- Clamps a gramophone's needle, which the owner changes by hand after every side or so, without tools.
- The needle is 1.5 or 1.6 mm thick, in a 1.7 mm bore. An M2 thread crosses this bore at a right angle and opens on a flat 3.5 mm from the needle's axis.
- The soundbox's round edge is 5.5 mm from the screw's axis, so fingers need the head to stand clear of the flat.
- Finger force: about 15 N at the head's edge.
- It shakes with the needle, so it should be light.
- 400 a year, plus spares.

The head has to be large enough for fingers and small enough to pass the soundbox. At 6 mm across it clears the edge by 2.5 mm; it is 2.5 mm thick and knurled.

The M2 thread is 3.8 mm long. With a needle clamped, about 1 mm of it still stands out of the flat, so it can always tighten fully. A 1.4 mm neck, 1.8 mm long, follows as the thread's run-out and holds the head nearly 3 mm off the flat. The neck is the weakest place: 15 N × 3 mm = 45 N mm gives 16 × 45 / (π × 1.4³) = 84 MPa of shear, which steel carries easily.

It is turned in one piece from free-cutting steel and blackened, since plating would build up on so fine a thread.

The model, in CadQuery:

```python
"""Thumb screw. z = 0 is its tip; the head is knurled."""

import cadquery as cq

BREAK = 0.3
THUMB_THREAD_L = 3.8

# Round steps from the tip upward, with chamfered ends.
result = (
    cq.Workplane("XY")
    .circle(2 / 2)
    .extrude(THUMB_THREAD_L)
    .faces(">Z")
    .workplane()
    .circle(1.4 / 2)
    .extrude(1.8)
    .faces(">Z")
    .workplane()
    .circle(6 / 2)
    .extrude(2.5)
    .faces("<Z or >Z")
    .edges()
    .chamfer(BREAK)
)
```
